The cutting edge of a demolition grapple's shell wears out first and must be replaceable in a rental yard with hand tools. It lies on the outside of a lip 450 mm wide, 132 mm high and 15 mm thick, which has five 13.5 mm holes at 90 mm pitch, 19 mm above its lower edge. The cutting edge belongs 52 mm below that row. The outer face scrapes along ground and masonry. Gripping pushes the edge outward, away from the lip, with up to 18 kN, and sweeping loads it with 10 kN lengthwise. Plan for 600 a year, plus spares.

Abrasion and prying together call for a hard plate that doesn't chip, so I cut the blade from 15 mm wear steel of 450 HB and mill the bevels.

It is 450 × 104 mm with the holes on its centre line. Both long edges lie 52 mm from the row and both are bevelled by 9 mm on the outer face. When one edge is worn, the yard turns the blade round. Each edge keeps a 6 mm land, since a sharp one would crumble on concrete.

The outward load tries to lever the blade off about its upper edge. The screws then carry 18 kN × 104/52 = 36 kN, or 7 kN each. At the row, 18 kN × 52 mm bends what is left between the countersinks, 315 × 15 mm, to 79 MPa.

The holes are countersunk to 27 mm, so M12 heads lie flush and aren't scraped off.

The part in FreeCAD (millimetres):

```python
"""Blade."""

import FreeCAD as App
import Part
from FreeCAD import Vector

CLEAR = {8: 9, 10: 11, 12: 13.5, 16: 17.5}  # clearance holes
SHELL_W = 450
BLADE_T, BLADE_H, BLADE_BEVEL = 15, 104, 9
BLADE_BOLTS, BLADE_SINK = [-180, -90, 0, 90, 180], 27

# bevelled on both edges, so that it can be turned round
blade = Part.makeBox(SHELL_W, BLADE_H, BLADE_T, Vector(-SHELL_W / 2, -BLADE_H / 2, 0))
top_edges = [
    e for e in blade.Edges
    if abs(e.CenterOfMass.z - BLADE_T) < 0.01 and abs(e.CenterOfMass.x) < 0.01
]
blade = blade.makeChamfer(BLADE_BEVEL, top_edges)

sink_r = BLADE_SINK / 2
for x in BLADE_BOLTS:
    blade = blade.cut(Part.makeCylinder(CLEAR[12] / 2, BLADE_T, Vector(x, 0, 0)))
    # 90 degree countersink: as deep as its radius
    blade = blade.cut(Part.makeCone(0, sink_r, sink_r, Vector(x, 0, BLADE_T - sink_r)))

result = blade
Part.show(result)
```
